This is the upper front skin of an upright sweeping robot, 300 a year. Coordinates: x ahead of the drive axle, y from the centreline, z above the floor.

- Frame: M8 threaded bosses at each side, x -35, z 492 and 778, ends at y 254. Welding may shift them 1 mm.
- Inside: batteries to x 320, y 170, z 465; a deck at z 905 with corners at x 112, y 244 and x 318, y 150.
- Below: a light strip up to z 340. Above: the lid's edge at z 945, dipping to z 903 within y 72 and widening to y 100.
- Behind: the rear shell's edge, at x -78 for z 441 to 544 and 725 to 835, at x -12 for z 588 to 681, at x 70 at the top and x 64 at the bottom. A strip inside it reaches 18 mm past this edge and backs the gap against rain.
- Charging, on an upright plane at x 386: a socket of 57 mm at z 498 with M4 screws on a 72 mm square; M6 studs at y 46 each side, z 386 and 421.

Keep within x 400 and y 270. It meets rain and knocks from luggage.

A skin this large, at 300 a year, is vacuum-formed from ABS and trimmed on a router. The wall is 3 mm, and ABS takes knocks.

The shell leaves its tool along x, so both sides taper by 1.2 degrees toward the front. Two long facets lead from the sides to the front face. They bow out 6 mm, which stiffens them. Above about z 610 the front leans back, as nothing on the frame reaches past the deck's nose there.

A raised pad gives the upright plane at x 386, with flanks sloped for release. All charging holes are cut in it.

The router cuts the stepped rear edge 8 mm from the rear shell's at the upright steps, 14 mm at the top and 16 mm at the bottom, all within the strip's 18 mm. It also notches the top for the lid's dip. The shell runs from z 343 to 940, clear of light strip and lid. The four side holes are 11 mm for M8 screws, which absorbs the weldment's scatter.

CAD program (CadQuery, mm):

```python
"""Front shell."""

import math
import cadquery as cq

SIDES = (-1, 1)
CLEAR = {3: 3.4, 4: 4.5, 5: 5.5, 6: 6.6, 8: 9}  # clearance holes


def both(half):
    """Corners of an outline that is symmetric about v = 0, from those of one half."""
    return [*half, *((p[0], -p[1], *p[2:]) for p in reversed(half))]


def moved_in(points, inset):
    """The corners of a clockwise outline with every edge moved inward."""
    corners, out = [cq.Vector(p[0], p[1]) for p in points], []
    for k, (corner, p) in enumerate(zip(corners, points)):
        a, b = (cq.Vector(d.y, -d.x).normalized() for d in (corner - corners[k - 1], corners[(k + 1) % len(corners)] - corner))
        shifted = corner + (a + b) * (inset / (1 + a.dot(b)))
        out.append((shifted.x, shifted.y, *(r and r - inset for r in p[2:3])))
    return out


WALL = 3
TRIM_R = 6  # corners that the router leaves
DRAFT = 1.2  # of the shells' sides along x
TAPER = math.tan(math.radians(DRAFT))
FRONT_REAR_X, FRONT_Y, FRONT_Z = -70, 258, (343, 940)
FRONT_FACE_Y, FRONT_CROWN = 157, 6
FRONT_ROWS = [(300, 193, 376), (590, 177, 373), (630, 171, 369), (985, 100, 315)]  # z, x where the facet starts, x of the front face
FRONT_TUCK = (357, 20)  # under this height the front turns in by this angle, and the facets by less
FRONT_EDGE = [(84, 960), (84, 910), (FRONT_REAR_X, 828), (FRONT_REAR_X, 730), (-4, 686), (-4, 584), (FRONT_REAR_X, 540), (FRONT_REAR_X, 446), (80, 346), (80, 320)]
FITTING_X, FITTING_Z, FITTING_HOLE = -35, (492, 778), 11  # the hole takes up the weldment's scatter
PAD_X, PAD_SLOPE = 386, 16
PAD = [(66, 572), (95, 361)]  # half width and height of its face, top and bottom
BROW_NOTCH = [(112, 960), (82, 897)]
SOCKET_Z, SOCKET_HOLE, SOCKET_PITCH = 498, 58, 72
CONTACT_Z = (386, 421)
CONTACT_STUD_Y = 46


def front_side(x):
    return FRONT_Y - (x - FRONT_REAR_X) * TAPER


def bow(a, b):
    """The middle of a facet's arc from a to b."""
    a, b = cq.Vector(*a), cq.Vector(*b)
    middle = (a + b) * 0.5 + cq.Vector(a.y - b.y, b.x - a.x).normalized() * FRONT_CROWN
    return middle.x, middle.y


def front_plan(z, facet_x, face_x, inset):
    """The body's plan at a height, with crowned facets and rounded corners."""
    half = [(-130, front_side(-130), 0), (facet_x, front_side(facet_x), 35), (face_x, FRONT_FACE_Y, 25)]
    corners = moved_in(both(half), inset)
    p = [corner[:2] for corner in corners]
    wire = (
        cq.Workplane("XY", origin=(0, 0, z))
        .moveTo(*p[0])
        .lineTo(*p[1])
        .threePointArc(bow(p[1], p[2]), p[2])
        .lineTo(*p[3])
        .threePointArc(bow(p[3], p[4]), p[4])
        .lineTo(*p[5])
        .close()
        .val()
    )
    face = cq.Face.makeFromWires(wire)
    for x, y, r in corners:
        if r:
            corner = min(face.Vertices(), key=lambda v: (v.Center() - cq.Vector(x, y, z)).Length)
            face = face.fillet2D(r, [corner])
    return face.outerWire()


def front_row(z):
    """A row of FRONT_ROWS at any height."""
    (z0, a0, b0), (z1, a1, b1) = next(rows for rows in zip(FRONT_ROWS, FRONT_ROWS[1:]) if z <= rows[1][0])
    share = (z - z0) / (z1 - z0)
    return z, a0 + (a1 - a0) * share, b0 + (b1 - b0) * share


def pad_section(wall, back):
    """The pad's outline at a distance behind its face."""
    face = [(-PAD[0][0], PAD[0][1]), PAD[0], PAD[1], (-PAD[1][0], PAD[1][1])]
    points = [cq.Vector(PAD_X - wall - back, y, z) for y, z in moved_in(face, 0.4 * wall - back)]
    section = cq.Face.makeFromWires(cq.Wire.makePolygon(points, close=True))
    return section.fillet2D(8 + back, section.Vertices()).outerWire()


def front_body(wall):
    (z, angle), low = FRONT_TUCK, FRONT_Z[0] - 16
    (_, facet_x, face_x), tuck = front_row(z), (z - low) * math.tan(math.radians(angle))
    rows = [(low, facet_x - 2 * tuck, face_x - tuck), front_row(z), *FRONT_ROWS[1:]]
    body = cq.Solid.makeLoft([front_plan(*row, wall) for row in rows], True)
    pad = cq.Solid.makeLoft([pad_section(wall, back) for back in (PAD_SLOPE + 4, 0)], True)  # raised pad
    return cq.Workplane(obj=body).union(cq.Workplane(obj=pad))


front_edge_cut = (
    cq.Workplane("XZ")
    .polyline([*FRONT_EDGE, (-150, FRONT_EDGE[-1][1]), (-150, FRONT_EDGE[0][1])])
    .close()
    .extrude(300, both=True)
    .edges("|Y")
    .fillet(TRIM_R)
)

brow_notch = (
    cq.Workplane("YZ", origin=(280, 0, 0))
    .polyline([*BROW_NOTCH, *((-y, z) for y, z in reversed(BROW_NOTCH))])
    .close()
    .extrude(100)
    .edges("|X")
    .fillet(TRIM_R)
)

CONTACT_STUDS = [(s * CONTACT_STUD_Y, z) for z in CONTACT_Z for s in SIDES]

fitting_holes = (
    cq.Workplane("XZ")
    .pushPoints([(FITTING_X, z) for z in FITTING_Z])
    .circle(FITTING_HOLE / 2)
    .extrude(300, both=True)
)
socket = cq.Workplane("YZ", origin=(PAD_X + 1, 0, SOCKET_Z))
socket_hole = socket.circle(SOCKET_HOLE / 2).extrude(-10)
socket_screws = (
    cq.Workplane("YZ", origin=(PAD_X + 1, 0, SOCKET_Z))
    .rarray(SOCKET_PITCH, SOCKET_PITCH, 2, 2)
    .circle(CLEAR[4] / 2)
    .extrude(-10)
)
contact_holes = (
    cq.Workplane("YZ", origin=(PAD_X + 1, 0, 0))
    .pushPoints(CONTACT_STUDS)
    .circle(CLEAR[6] / 2)
    .extrude(-10)
)

envelope = cq.Workplane("XY", origin=(FRONT_REAR_X, 0, FRONT_Z[0])).box(
    400 - FRONT_REAR_X, 600, FRONT_Z[1] - FRONT_Z[0], centered=(False, True, False)
)

result = (
    front_body(0)
    .intersect(envelope)
    .cut(front_body(WALL))
    .cut(front_edge_cut)
    .cut(brow_notch)
    .cut(fitting_holes)
    .cut(socket_hole)
    .cut(socket_screws)
    .cut(contact_holes)
)
```
